- A sheet side cover on a tracked mower stands away from a 6 mm steel plate. This post holds it there.
- The cover's inner face lies 48.5 mm from the plate's outer face.
- The plate has an 8.2 mm hole for each post.
- Half of the posts take an M6 × 12 screw, through a 1.6 mm washer and the 1.5 mm cover, whose hole is 6.6 mm. The others only back the cover up. Stores wants a single part number.
- Load: 200 N at the outer end, inward or sideways, from a knee or a branch.
- Mud, wet grass and washing.
- 3,600 a year.

A sideways 200 N at 48.5 mm gives 9.7 N m at the plate. A 12 mm round bar has a section modulus of 170 mm³, so it sees 57 MPa, well within S235. The same 12 mm leaves a seat around the cover's 6.6 mm hole.

The post is turned from bright bar. An 8 mm spigot, 5 mm long, finds the plate's hole and squares the post on its shoulder for welding. It ends 1 mm below the plate's far side, which leaves that face free.

The M6 thread is 14 mm deep, and the screw reaches 8.9 mm into it, so it can't bottom. The hole is blind and lets no water through. Posts that only back the cover carry the thread too, which keeps one part number.

The model, in FreeCAD:

```python
"""Cover standoff."""

import FreeCAD as App
import Part
from FreeCAD import Vector

PLATE = 6  # thickness of the plate that the post is welded to
TRACK_X = 365
COVER_X = 418
COVER_T = 1.5
STANDOFF_D, STANDOFF_SPIGOT, STANDOFF_THREAD = 12, 8, 14
STANDOFF_L = COVER_X - COVER_T - TRACK_X - PLATE / 2


def turned(points):
    """Revolves a half section, given as (radius, z), about z."""
    corners = [Vector(x, 0, z) for x, z in points]
    section = Part.Face(Part.makePolygon(corners + corners[:1]))
    solid = section.revolve(Vector(0, 0, 0), Vector(0, 0, 1), 360)
    return Part.makeSolid(solid.Shells[0])


r, spigot, hole = STANDOFF_D / 2, STANDOFF_SPIGOT / 2, STANDOFF_L - STANDOFF_THREAD
standoff = turned([(0, 1 - PLATE), (spigot - 0.5, 1 - PLATE), (spigot, 1.5 - PLATE), (spigot, 0), (r, 0), (r, STANDOFF_L - 0.5), (r - 0.5, STANDOFF_L),
                   (3, STANDOFF_L), (3, hole), (2.5, hole), (2.5, hole - 4), (0, hole - 5.5)])

result = standoff
Part.show(result)
```
